A rover's electronics sit on an aluminium plate inside a plastic box, and the plate makes 30 W of heat. The metal deck under the box can shed it, but the box floor is in the way. Four of these parts bridge plate and deck, one near each corner.

The plate's underside lies 9 mm above the deck. An M5 bolt passes through plate, part and deck at each place, through 5.5 mm holes, and also holds the box down. The floor will be bored to suit the part, which is sealed into it; there is room for 40 mm diameter. Lose no more than 2 K along the part. Twelve a year.

Each post carries 7.5 W over 9 mm. In 6061-T6, at about 167 W/m K, a ring 24 mm outside and 5.5 mm inside has 429 mm² of section. The drop is 7.5 × 0.009/(167 × 0.000429) = 0.9 K, half the allowance. The joints will cost more than the metal, so the end faces are left flat and wide and get heat paste.

A 24 mm outside cleans up from 25 mm bar, so each post is a short turning job: drill, face, part off. It stays well inside the 40 mm of room and leaves plastic round it for the seal.

The 5.5 mm bore lets the M5 bolt clamp plate, post and deck in one stack, so the bolt's force goes through metal and hardly loads the plastic. Edges are broken by 0.3 mm so that no burr holds the faces apart.

CAD program (build123d, mm):

```python
"""Heat post. Sealed into the box's floor, with heat paste on both faces: leads the heat plate's heat into the deck"""

from build123d import *

BEAM_Z = 237.5
CLEAR = {2: 2.4, 2.5: 2.9, 3: 3.4, 4: 4.5, 5: 5.5}
TUBE = 25
DECK_Z = BEAM_Z + TUBE / 2
DECK_T = 3
DECK_TOP = DECK_Z + DECK_T
HEAT_POST = 24
HEAT_PLATE_Z = 262


def section(steps):
    """Half section for a revolve, through (diameter, z) or (diameter, z, chamfer)."""
    with BuildSketch() as sketch:
        Polygon(*[(p[0] / 2, p[1]) for p in steps], align=None)
        for p in steps:
            if len(p) > 2:
                chamfer(sketch.vertices().sort_by_distance((p[0] / 2, p[1], 0))[0], p[2])
    return Plane.XZ * sketch.sketch


def turned(steps):
    with BuildPart() as piece:
        revolve(section(steps), Axis.Z)
    return piece.part


bore = CLEAR[5]
outside = HEAT_POST
length = HEAT_PLATE_Z - DECK_TOP
edge = 0.3

result = turned([(bore, 0, edge), (outside, 0, edge), (outside, length, edge), (bore, length, edge)])
```
